A plug-in network module gives off 3.5 W, which has to cross from its top to a soft thermal pad on the switch's casing, again and again as modules are swapped. Heights count from the outer face of the module cage's roof: the module's top slides in 0.55 below it, through a window 13.4 wide and 33.2 long, and the pad, 2 mm thick when free, lies against a casing wall 18.2 above. With no module in place the pad should be squeezed about 10%, with one no more than 30%. A spring strap 7 wide holds the part down in the middle, 3 above the roof, and the next cage is 25 mm away. Four go in each unit, so 16,000 a year.

Squeezing the pad to 1.8 fixes the top at 16.4 above the roof. A boss, 13 wide and 0.8 deep, reaches 0.25 below the module's top, so every module lifts the part by 0.25 and is pressed against it. The pad then stands at 1.55, or 22% squeeze.

The boss has a 30 degree ramp at the mouth end, as a square edge would stop the module.

Solid 6063 aluminium, 17 x 33, is enough: past the strap's slot 433 mm² remain, and 3.5 W over 16.4 mm costs under 1 K. Fins would do nothing in a closed case. The section is the same all along, so it is sawn from an extruded bar. The ramp and the 7.5 mm slot are milled, and anodising hardens the face that modules rub on.

The model, in FreeCAD:

```python
"""Cage sink. A solid riser on the cage's roof at z = 0; its boss bears on the module, its top on the pad."""

from math import radians, tan

import FreeCAD as App
import Part
from FreeCAD import Vector

BOARD_Z = 20
SINK_Z = -8
SINK_PAD = 2
SINK_SQUEEZE = 0.1
CAGE_T = 0.25
CAGE_H = 8.8
CAGE_FLOOR = 0.75
CAGE_ROOF = CAGE_FLOOR + CAGE_H
SINK = (17, 33)
SINK_BOSS = (13, 0.8)
SINK_BASE = 3
LEAD_IN = 30
CLIP_W = 7
CLIP_SLOT = CLIP_W + 0.5
SINK_TOP = BOARD_Z - SINK_Z - SINK_PAD * (1 - SINK_SQUEEZE)


def across(profile, x0, x1):
    """A profile in y and z, from x0 to x1."""
    points = [Vector(x0, y, z) for y, z in profile]
    wire = Part.makePolygon(points + points[:1])
    return Part.Face(wire).extrude(Vector(x1 - x0, 0, 0))


height = SINK_TOP - CAGE_ROOF - CAGE_T
ramp = SINK_BOSS[1] - 0.05

boss = Part.makeBox(
    SINK_BOSS[0], SINK[1], SINK_BOSS[1], Vector(-SINK_BOSS[0] / 2, -SINK[1] / 2, -SINK_BOSS[1])
)
lead_in = across(
    [
        (-SINK[1] / 2, ramp - SINK_BOSS[1]),
        (-SINK[1] / 2, -SINK_BOSS[1]),
        (ramp / tan(radians(LEAD_IN)) - SINK[1] / 2, -SINK_BOSS[1]),
    ],
    -10,
    10,
)
clip_slot = Part.makeBox(SINK[0], CLIP_SLOT, height, Vector(-SINK[0] / 2, -CLIP_SLOT / 2, SINK_BASE))

sink = Part.makeBox(SINK[0], SINK[1], height, Vector(-SINK[0] / 2, -SINK[1] / 2, 0))
sink = sink.fuse(boss).cut(lead_in).cut(clip_slot).removeSplitter()

result = sink
Part.show(result)
```
